The worker pulls a filings tray out over the lap by this piece and then rests the forearms on it, up to 100 N. Its rear face lies in line with the fronts of two legs 705 mm apart, and it may stand 150 mm forward of them, but at most 50 mm over the middle 200 mm, where the body is. Heights are from the tray's underside: two sides, 18 mm thick, 65 mm high and 650 mm apart inside, butt against the rear face with 8 x 40 mm dowels at 11 and 51 mm; a 4 mm bottom board enters 4.5 mm from 22 mm up; a removable steel pan rests a lip 9 mm wide and 2.3 mm thick on it at 65 mm, over which filings are brushed; and a shelf passes at 79.5 mm. Production is 300 a year.

Forearms want a broad, warm edge, so I rout this from a thick beech plank and varnish it. It is 703.4 mm wide, 0.8 mm short of each leg's inner face, and 95 mm deep at the ends. A hollow 505 mm wide and 60 mm deep lets the body come close and leaves 35 mm in the middle.

That is the weak section. Even counting only 26 x 65 mm, clear of the pan's recess and the bottom's groove, 100 x 668 / 4 / (26 x 65² / 6) gives about 0.9 MPa.

The front is 68 mm high. The pan's lip is let in 3 mm, so it lies 0.7 mm below the arm rest and filings brush over it without catching. The bottom's groove is 4.2 mm wide and stops short of the ends, so it doesn't show. Top and bottom edges are rounded 2 mm for the arms, and the front corners 6 mm.

The model, in CadQuery:

```python
"""Tray front."""

import cadquery as cq

OPENING = 705
EDGE_R = 2
FIT = 0.2
SIDE_PLAY = 1.6
ROUTED_R = 5  # inside corners of rebates and housings
DOWEL_D = 8
DOWEL_DEPTH = 21
BOARD = 18
BOTTOM_T = 4
BOTTOM_GROOVE = 5
TRAY_W = OPENING - SIDE_PLAY
TRAY_H = 68
TRAY_FRONT, TRAY_CORNER, TRAY_RECESS = 95, 6, (505, 60)
TRAY_SIDE_H = 65
TRAY_FLOOR = 22
TRAY_DOWELS = (11, 51)
SLIDE_T = 9.5
TRAY_X = OPENING / 2 - SLIDE_T - BOARD
PAN_LIP = 9
SIDES = (-1, 1)


def recessed(width, depth, recess):
    """Plan of a board with its rear edge on y = 0 and a hollow in its front."""
    x, r = width / 2, recess[0] / 2
    return (
        cq.Workplane("XY")
        .moveTo(r, -depth)
        .lineTo(x, -depth)
        .lineTo(x, 0)
        .lineTo(-x, 0)
        .lineTo(-x, -depth)
        .lineTo(-r, -depth)
        .threePointArc((0, recess[1] - depth), (r, -depth))
        .close()
    )


front = recessed(TRAY_W, TRAY_FRONT, TRAY_RECESS).extrude(TRAY_H)
front = front.edges("|Z").edges("<Y").edges("<X or >X").fillet(TRAY_CORNER)
front = front.faces("|Z").edges().fillet(EDGE_R)

# the pan's lip is let in, so filings are brushed over it
lip = (
    cq.Workplane("XY", origin=(0, 0, TRAY_SIDE_H))
    .rect(2 * (TRAY_X + PAN_LIP + ROUTED_R), 2 * PAN_LIP)
    .extrude(TRAY_H)
    .edges("|Z")
    .fillet(ROUTED_R)
)

# bottom groove
groove = (
    cq.Workplane("XZ", origin=(0, 0, TRAY_FLOOR + (BOTTOM_T + FIT) / 2))
    .slot2D(2 * (TRAY_X + BOTTOM_GROOVE) + BOTTOM_T + FIT, BOTTOM_T + FIT)
    .extrude(BOTTOM_GROOVE)
)

dowels = (
    cq.Workplane("XZ")
    .pushPoints([(s * (TRAY_X + BOARD / 2), z) for s in SIDES for z in TRAY_DOWELS])
    .circle(DOWEL_D / 2)
    .extrude(DOWEL_DEPTH)
)

result = front.cut(lip).cut(groove).cut(dowels)
```
